Solder joints and components stand up to 0.6 mm out of a circuit board toward the soft foil pouch of a battery, with only 1.4 mm of foam between board and battery. This part must keep any sharp point that works through the foam from piercing the foil or touching its metal layer, over a face of 14.8 x 18 mm with 2.5 mm corners, whose edges are rounded off by 1.2 mm. It may take no more than 0.15 mm of height, because the battery needs the rest to swell; the craft is a toy for dry air, made 200,000 times a year.

A barrier this thin has to be tough and electrically insulating, which suits PET film. At 0.1 mm it stays within the height allowed and still bends with the pouch as that swells. An adhesive back holds it on the foil, so it moves with the battery and cannot slide off the place that it protects.

The film is 14.4 x 17.6 mm, 0.2 mm inside the battery's outline on every side, so that no edge sticks out to catch when the battery goes into its box. The outer 1 mm of the film lies over the battery's rounded edge, where it may stand free of the foil but still shields it. The bare rim beyond it, 0.2 mm wide and 0.3 mm at the corners, has fallen away by at least 0.4 mm, which leaves 1.3 mm to the tallest joint. Once the battery has swollen by 0.8 mm, so that the film meets that joint, the rim is still 0.5 mm short of it. The corners follow the battery's 2.5 mm radius. It is die cut from film on a roll.

CAD program (CadQuery, mm):

```python
"""Insulator."""

import cadquery as cq

CELL_R = (2.5, 1.2)
INSULATOR = (14.4, 17.6, 0.1)

wide, long, thick = INSULATOR

result = (
    cq.Workplane("XY")
    .box(wide, long, thick, centered=(True, True, False))
    .edges("|Z")
    .fillet(CELL_R[0])
)
```
